Keep damp room air away from the cold side of a chiller's Peltier modules, and hold the modules in place while the stack is built. That is this part's task. One lies on each side of a cold plate, 4,000 a year in all.

It fills the gap round five modules, 40 × 40 × 4 mm, at 47 mm pitch in one row. Outside it is a heat sink 120 × 248 mm; inside, a cold plate 50 mm wide, flanked by foam out to 45 mm from the centre line. The clamped gap is 4 mm. Twelve M4 bolts pass 30 mm either side of the centre line, at ±23.5, ±70.5 and ±117.5 mm from the middle.

Each module has two AWG20 leads, 32 mm apart, leaving its edge on the fans' side. The plate may be at 5 °C, and the sink trips at 80 °C.

Wherever room air reaches the cold plate, water condenses, so the gap round the modules has to be full. Closed-cell EPDM foam takes up no water and bears the sink's 80 °C. I start with 6 mm, which the clamp squeezes to 4 mm, so it presses on both faces.

The frame is 90 × 248 mm: as wide as the foam beside the plate and as long as the sink. Five 40 mm windows hold the modules at their pitch, with 7 mm webs between them. Twelve 4.5 mm holes pass the bolts.

Two separate slits for each module would mean ten leaks. Instead a pocket, 36 mm wide at the module, lets its two leads bend together, and one 4 mm slit takes both out to the edge. The pocket tapers, which leaves 5.9 mm of foam beside the nearest bolt hole.

The foam alone doesn't seal the slits. Clamped, each is 4 × 4 mm, or 16 mm², and two leads of about 1.8 mm fill only 5 mm² of it; the foam's slight bulge won't close the rest. So I have each slit filled round its leads with neutral silicone, over its full 9 mm, as the stack is built. The other 11 mm² take about 0.1 ml a slit. It goes in before the slit is covered, and the stack is clamped while it's still soft, so that it meets both faces.

The outline is symmetrical about its middle, so one steel-rule die serves both sides of the plate.

The model, in CadQuery:

```python
"""Foam frame. Drawn at its free thickness; the clamp squeezes it to the modules'. Each module's two leads bend together in a pocket, and a slit, to be sealed with neutral silicone, takes them out to the edge."""

import cadquery as cq

BOTH = (-1, 1)
M4_CLEAR = 4.5
MODULE, MODULE_T, MODULE_PITCH, MODULE_ROWS = 40, 4, 47, 5
SINK_H = 248
BOLT_X = 30
FOAM_W = 90
FOAM_PRESS = 2
LEAD_PITCH, LEAD_ROOM, LEAD_POCKET = 32, 4, 16
MODULE_ZS = [(k - (MODULE_ROWS - 1) / 2) * MODULE_PITCH for k in range(MODULE_ROWS)]
BOLT_ZS = [(k - MODULE_ROWS / 2) * MODULE_PITCH for k in range(MODULE_ROWS + 1)]
SINK_CLEAR, SINK_TAPPED = ([(s * BOLT_X, z) for z in BOLT_ZS[k::2] for s in BOTH] for k in (0, 1))

wide, neck = (LEAD_PITCH + LEAD_ROOM) / 2, -MODULE / 2 - LEAD_POCKET
pocket = [(0, wide), (-MODULE / 2 - LEAD_ROOM, wide), (neck + LEAD_ROOM, wide - 2 * LEAD_ROOM), (neck, LEAD_ROOM / 2), (-FOAM_W, LEAD_ROOM / 2)]

part = (
    cq.Workplane("XY")
    .rect(FOAM_W, SINK_H)
    .pushPoints(SINK_CLEAR + SINK_TAPPED)
    .circle(M4_CLEAR / 2)
    .extrude(MODULE_T + FOAM_PRESS)
)
opening = (
    cq.Workplane("XY")
    .polyline(pocket + [(x, -y) for x, y in pocket[::-1]])
    .close()
    .extrude(MODULE_T + FOAM_PRESS)
    .union(cq.Workplane("XY").rect(MODULE, MODULE).extrude(MODULE_T + FOAM_PRESS))
)
for z in MODULE_ZS:
    part = part.cut(opening.translate((0, z, 0)))

result = part
```
